A laboratory microscope holds 1 mm glass slides on its flat glass stage with two spring clips, so 6,000 are needed a year. Each clip sits on the flat top of an 8.5 mm post, 2.5 mm above the glass, under an M5 screw with an 8.5 mm head. It must touch the glass 65 to 75 mm from the screw's axis and press there with about 1 N, and a finger must be able to lift that end 3 mm to slip a slide under. Water and 70% ethanol get on it daily.

Ethanol, water and repeated bending point to stainless spring steel 301, stamped from 0.5 mm strip. The strip is 9 mm wide at the screw, just over the screw head, and narrows to about 6.5 mm at the tip. A 5.2 mm hole takes the M5 screw.

From the post the strip rises at 12 degrees, then runs down at 4 degrees and touches the glass 69 mm from the screw. The last 3 mm turn up, so that a slide's edge or a fingernail gets under. Bends have a 2 mm inside radius, four thicknesses.

The shape is drawn as fitted; when free it is bent further. The spring rate is 3 E I / L³ = 3 x 190,000 x 0.083 / 65³ = 0.17 N/mm, so a tip set 5 mm low presses with about 0.9 N. Lifted 3 mm more, the strip sees about 240 MPa at the post, far below this steel's limit.

The model, in CadQuery:

```python
"""Stage clip. Lies along x from its screw; as made it is bent further, so that it presses on the plate."""

from math import cos, radians, sin, tan
import cadquery as cq


def polar(r, angle, about=(0, 0)):
    return about[0] + r * cos(radians(angle)), about[1] + r * sin(radians(angle))


def draw_side(profile, points):
    """Straights between pairs of points, joined by tangent bends."""
    profile = profile.lineTo(*points[1])
    for start, end in zip(points[2::2], points[3::2]):
        profile = profile.tangentArcPoint(start, relative=False).lineTo(*end)
    return profile


CLIP_T = 0.5
CLIP_W = 9
CLIP_TIP_W = 6.5
CLIP_R = 2
CLIP_RUN = (6, 12), (7, -16), (56.5, 30), (3, 0)  # each straight, and the bend upward after it

# the strip starts beyond the round end, which is cut from it below
start, corner, angle = (-CLIP_W, CLIP_T / 2), (0, CLIP_T / 2), 0
top, bottom = [], []
for length, bend in CLIP_RUN:
    corner = polar(length, angle, corner)
    setback = (CLIP_R + CLIP_T / 2) * tan(radians(abs(bend) / 2))
    for point in (start, polar(-setback, angle, corner)):
        top.append(polar(CLIP_T / 2, angle + 90, point))
        bottom.append(polar(CLIP_T / 2, angle - 90, point))
    angle += bend
    start = polar(setback, angle, corner)
bottom.reverse()

profile = draw_side(cq.Workplane("XZ").moveTo(*top[0]), top)
profile = draw_side(profile.lineTo(*bottom[0]), bottom)
strip = profile.close().extrude(CLIP_W, both=True)

tip_x = corner[0] + 1
plan = cq.Workplane("XY").workplane(offset=-5)
outline = (
    plan.polyline([(0, -CLIP_W / 2), (tip_x, -CLIP_TIP_W / 2), (tip_x, CLIP_TIP_W / 2), (0, CLIP_W / 2)])
    .close()
    .extrude(10)
    .union(plan.circle(CLIP_W / 2).extrude(10))
    .cut(plan.circle(2.6).extrude(10))
)

result = strip.intersect(outline)
```
